- Shell of a gear cartridge in a prosthetic hand, with a brake inside. Z starts at the motor's face.
- Outside: slides into a 22.00 mm aluminium bore. An M3 set screw bears on it radially at Z 9 and takes about 1 N m of reaction.
- Input end: a 19.95 mm cap, Z 0 to 2.5, then a floating ring of 19.2 mm up to Z 5.95.
- Brake: a coil spring that expands against a 14.00 mm bore between Z 6.9 and 10.1. It slips there at times and holds 0.14 N m.
- Ball bearing, 7 mm outside, Z 11.1 to 13.1. A press fit would take up its play.
- Output end: a 20.03 mm toothed ring, Z 13.4 to 16.6, then a 19.95 mm cap from Z 21. The cap's 21.95 mm flange begins at Z 25.
- Both caps must come off; each has two radial M1.6 threads, at Z 1.25 and Z 23.
- 2,000 a year.

The brake spring decides the material. It rubs on the 14 mm bore, so the housing is 42CrMo4 hardened to 50 HRC, and its bores and outside are ground afterwards. Steel also lets the wall beside the toothed ring be just under 1 mm.

One turned body holds every seat on one axis. It is bored from both ends toward a partition with a 6 mm hole, which leaves a lip behind the bearing. The bearing's seat is 7.03 mm, for bonding.

The input bore steps from 20 to 19.4 mm at Z 2.5. The cap stops on that ledge, and the floating ring keeps 0.1 mm all round.

The set screw enters a pocket 3.1 mm wide and 1.5 mm deep at Z 9, where the wall is 4 mm thick. Plain holes at the input end take pegs set in the cap. Those at the output end are countersunk to 3.65 mm at the surface, and must stay between 3.6 and 3.7 mm. A standard M1.6 countersunk head is up to 1 mm high: in a 3.25 mm countersink it would reach 11.15 mm from the axis, 0.15 mm too far for the 22 mm bore. Here its middle ends at 10.95 mm, but its flat top is up to 3 mm wide, and the edge of that can reach 11.05 mm, still 0.05 mm too far. Heads over 0.9 mm high must therefore be ground down to 0.9 mm before they are fitted; their edge then ends at 10.95 mm, so that nothing stands out. The head's cone reaches in to 9.95 mm, 0.025 mm into the output cap, so the cap's designer is asked to countersink the two threads there to 2 mm.

CAD program (CadQuery, mm):

```python
"""Cartridge housing."""

import math
import cadquery as cq

PLAY = 0.05
LEAD_IN = 0.3
CARTRIDGE_D = 22
HOUSING_END = 25
SEAT_D = 20
CAP_T = 2.5
LOCK_HOLE_Z, LOCK_HOLE_D, LOCK_HOLE_DEPTH = 9, 3.1, 1.5
CAP_SHOULDER_D = 19.4
CAP_SCREW = 1.6
PEG_HOLE = 1.65
NOSE_SINK_D = 3.65  # the countersinks' width at the surface, 3.6 to 3.7, which sinks an M1.6 head up to 0.9 high, edge and all
NOSE_SCREW_Z = 23
FRICTION_END = 6.05
BACKLOCK_D = 14
BACKLOCK_END = 11
SUN_BEARING = (3, 7, 2)
SUN_BEARING_Z = 11.1
SUN_SEAT = SUN_BEARING[1] + 0.03
SUN_SHOULDER = SUN_BEARING_Z + SUN_BEARING[2]
TEETH_Z = 13.4
CARTRIDGE_PROFILE = [(CARTRIDGE_D - PLAY, 0, LEAD_IN), (CARTRIDGE_D - PLAY, HOUSING_END), (SEAT_D, HOUSING_END, 0.2), (SEAT_D, TEETH_Z), (6, TEETH_Z), (6, SUN_SHOULDER), (SUN_SEAT, SUN_SHOULDER),
                     (SUN_SEAT, BACKLOCK_END), (BACKLOCK_D, BACKLOCK_END), (BACKLOCK_D, FRICTION_END, 0.4), (CAP_SHOULDER_D, FRICTION_END), (CAP_SHOULDER_D, CAP_T), (SEAT_D, CAP_T), (SEAT_D, 0, LEAD_IN)]


def chamfered(profile):
    """A profile's corners as (diameter, z), with its chamfers cut."""
    points = []
    for before, (d, z, *cut), after in zip([profile[-1], *profile], profile, [*profile[1:], profile[0]]):
        for other in (before, after) if cut else ():
            share = cut[0] / math.hypot((other[0] - d) / 2, other[1] - z)
            points.append((d + (other[0] - d) * share, z + (other[1] - z) * share))
        points += [] if cut else [(d, z)]
    return points


def side_plane(side):
    """The plane that touches the 22 mm bore at +x or -x, facing outward, with its y along the housing."""
    return cq.Workplane(cq.Plane(origin=(side * CARTRIDGE_D / 2, 0, 0), xDir=(0, side, 0), normal=(side, 0, 0)))


CLEAR = {1.6: 1.8, 2: 2.4, 2.5: 2.9, 3: 3.4}

housing = (
    cq.Workplane("XZ")
    .polyline([(d / 2, z) for d, z in chamfered(CARTRIDGE_PROFILE)])
    .close()
    .revolve(360, (0, 0, 0), (0, 1, 0))
)
housing = housing.copyWorkplane(side_plane(1)).pushPoints([(0, LOCK_HOLE_Z)]).hole(LOCK_HOLE_D, LOCK_HOLE_DEPTH)  # takes the set screw
for side in (-1, 1):
    housing = (
        housing.copyWorkplane(side_plane(side))
        .pushPoints([(0, CAP_T / 2)])
        .hole(PEG_HOLE, 2)
    )
    housing = (
        housing.copyWorkplane(side_plane(side))
        .pushPoints([(0, NOSE_SCREW_Z)])
        .cskHole(CLEAR[CAP_SCREW], NOSE_SINK_D + PLAY, 90, 2)  # measured from the 22 mm bore, PLAY / 2 outside the surface
    )

result = housing
```
